Three posts stand between a brake magnet's face and its counter plate, on a 21 mm radius, and their length sets the brake's air gap.

Stacked between the same two faces are the armature, 2.5 mm, and the friction ring, 2.2 mm, each held to ±0.02 mm. The gap left over should be 0.15 mm and must stay between 0.09 and 0.21 mm.

An M2 screw clamps each post with about 500 N. The armature is notched to suit your post, slides along it and pushes sideways with up to 16 N. The friction ring turns inside the posts, 36.4 mm across; keep at least 0.5 mm away from it. The magnet's field surrounds the post and must not hold the armature against it. Dry and warm; 30,000 a year.

The length follows from the stack: 2.5 + 2.2 + 0.15 = 4.85 mm. The other two parts already use ±0.04 mm of the permitted ±0.06, so the post gets ±0.02.

That precision and the small size suit turning from bar. The parted end is faced, since it is one of the two ends that set the gap.

Stainless 303 turns freely and is practically non-magnetic. A plain steel post would carry flux beside the gap and draw the armature's notch against itself.

The outside is 3.8 mm, which leaves 21 − 1.9 − 18.2 = 0.9 mm to the turning ring. With a 2.2 mm bore for the M2 screw the wall is 0.8 mm. The 500 N clamp then presses on 7.5 mm² with 66 MPa, well within the steel's strength.

The model, in CadQuery:

```python
"""Brake spacer."""

import cadquery as cq

BRAKE_L = 13
BRAKE_END = 94
BRAKE_Y = BRAKE_END - BRAKE_L
AIR_GAP = 0.15
ARMATURE_T = 2.5
LINING_T = 2.2
ARMATURE_Y = BRAKE_Y - AIR_GAP - ARMATURE_T
LINING_Y = ARMATURE_Y - LINING_T
SPACER_D = 3.8
SPACER_BORE = 2.2
SPACER_L = BRAKE_Y - LINING_Y
bore = SPACER_BORE
outside = SPACER_D
height = SPACER_L

result = (
    cq.Workplane("XY")
    .circle(outside / 2)
    .circle(bore / 2)
    .extrude(height)
)
```
